A small indoor car drives on one wheel at a time and needs grip on paper and table tops. Design the tyre. Each wheel carries about 0.46 N and must push with at least 0.11 N without slipping.

The wheel is acetal, 24 mm over its rim and 3.8 mm wide. Round its middle runs a groove with a 22.2 mm floor diameter and a round section of 1.3 mm radius. The user fits the tyre by hand, with no glue, and should be able to change it. Once fitted, it should bring the wheel to between 26 and 29 mm across. It must stay on while the car pivots about a stopped wheel. Quantity: 200,000 a year.

Pushing 0.11 N on a 0.46 N load takes a friction coefficient of about 0.24, which rubber on paper gives easily. A plain ring of NBR is enough.

Its section is a 2.6 mm circle, which beds into the groove's 1.3 mm radius. The ring is moulded 21.6 mm inside, so the 22.2 mm groove floor stretches it by 2.8 percent. That holds it without glue and still lets fingers roll it on. Fitted, it measures about 27.4 mm across and stands 1.7 mm above the rim.

It is compression moulded between two halves that part in the ring's middle plane, where a round section has no undercut. The flash line therefore runs round the tread and has to be trimmed cleanly. The groove is only 0.9 mm deep, so staying on in a tight pivot is the point to test.

The model, in CadQuery:

```python
"""Tyre."""

import cadquery as cq

TYRE_BORE, TYRE_CORD = 21.6, 2.6

# Round-section ring as moulded, round the z axis with its middle plane on z = 0; stretched onto the wheel, its outer radius grows by about 0.3
tyre = (
    cq.Workplane("XZ")
    .center((TYRE_BORE + TYRE_CORD) / 2, 0)
    .circle(TYRE_CORD / 2)
    .revolve(
        360,
        (-(TYRE_BORE + TYRE_CORD) / 2, 0),
        (-(TYRE_BORE + TYRE_CORD) / 2, 1),
    )
)

result = tyre
```
